This is the dog that ends a robot arm's swing. It hangs from the turning plate and strikes a sprung lever on the fixed base.
- Plate: aluminium, 10 mm thick, and may be machined to suit. Datum: its underside. The dog's axis is 61.3 mm from the swing axis.
- Lever: its striking face lies from 2 to 15 mm below the datum, and is hit from either side.
- Fixed and turning neighbours leave free only the ring between radius 57 and 66 mm, down to 14 mm below the datum. The inner one turns with the plate, and its top edge, at the datum, is chamfered 0.5 mm.
- Peak force 2.8 kN, sideways, in both directions. The dog must survive repeated hits without bending or working loose.
- It can be replaced if damaged.
- Indoor workshop air; 300 a year.

The free ring is 9 mm wide, so the dog can be 8 mm across. It hangs 12 mm down and meets the lever over 10 mm, with the force about 7 mm below the plate. The thread for its M5 screw runs 1.5 mm below the plate, so the root is a tube, 8 mm outside and 5 mm inside. Bending there is 2,800 x 7.2 / 42.6 = 473 MPa. Mild steel would yield, so I use 42CrMo4, quenched and tempered, which holds to at least 750 MPa. A 1 mm fillet eases the root.

A plain 8 mm shank would tilt and bruise the edge of its hole in the aluminium. A head 14 mm across and 5.8 mm thick sits in a bored seat instead and takes the side force on the 5.3 mm below its chamfer, at about 2,800 / (14 x 5.3) = 38 MPa on average. One M5 screw from above keeps the head from tilting, with 2,800 x 10 / 6.5 = 4.3 kN, and lets the dog be changed. The plate must be lifted off for that, since the head is wider than the free ring below it.

Everything is round about one axis, so it is turned from bar, then zinc plated. The shank's tip is chamfered 0.5 mm.

CAD program (CadQuery, mm):

```python
"""Swing pin."""

import cadquery as cq

PITCH = {2.5: 0.45, 3: 0.5, 4: 0.7, 5: 0.8, 6: 1}
EDGE = 0.5
LEAD_IN = 0.5
SLIP = 0.03
THREAD = {"clamp": 8.2, "index": 7, "case": 11.5, "panel": 7.5, "gear": 7, "table": 13, "upright": 14.5, "reducer": 15, "stop": 11.5,
          "motor": 7.5, "clip": 7, "buffer": 8.5, "block": 13.5, "post": 14.5, "edge": 5.8, "tap": 5, "standoff": 9.5, "pinion": 11.5, "dog": 7.5}
SWING_PIN_D = 8
SWING_PIN_L = 12
SWING_PIN_FILLET = 1
SWING_HEAD_D = 14
SWING_HEAD_T = 5.8
SWING_HEAD_DEEP = 6


def tap_drill(m):
    return round((m - PITCH[m]) * 20) / 20


def tap_room(m):
    return 2 * PITCH[m]


def swing_pin_outside():
    r, head, neck = SWING_PIN_D / 2, (SWING_HEAD_D - SLIP) / 2, SWING_HEAD_DEEP - SWING_HEAD_T
    return [(r - EDGE, -SWING_PIN_L), (r, EDGE - SWING_PIN_L), (r, neck), (head, neck), (head, SWING_HEAD_DEEP - LEAD_IN), (head - LEAD_IN, SWING_HEAD_DEEP)]


dog = (
    cq.Workplane("XZ")
    .polyline([(0, -SWING_PIN_L), *swing_pin_outside(), (0, SWING_HEAD_DEEP)])
    .close()
    .revolve(360, (0, 0, 0), (0, 1, 0))
    .edges(cq.selectors.BoxSelector((-5, -5, 0), (5, 5, 1), boundingbox=True))
    .fillet(SWING_PIN_FILLET)
    .faces(">Z").workplane(origin=(0, 0, 0))
    .hole(5, THREAD["dog"])
    .faces(">Z").workplane(origin=(0, 0, 0))
    .hole(tap_drill(5), THREAD["dog"] + tap_room(5))
)

result = dog
```
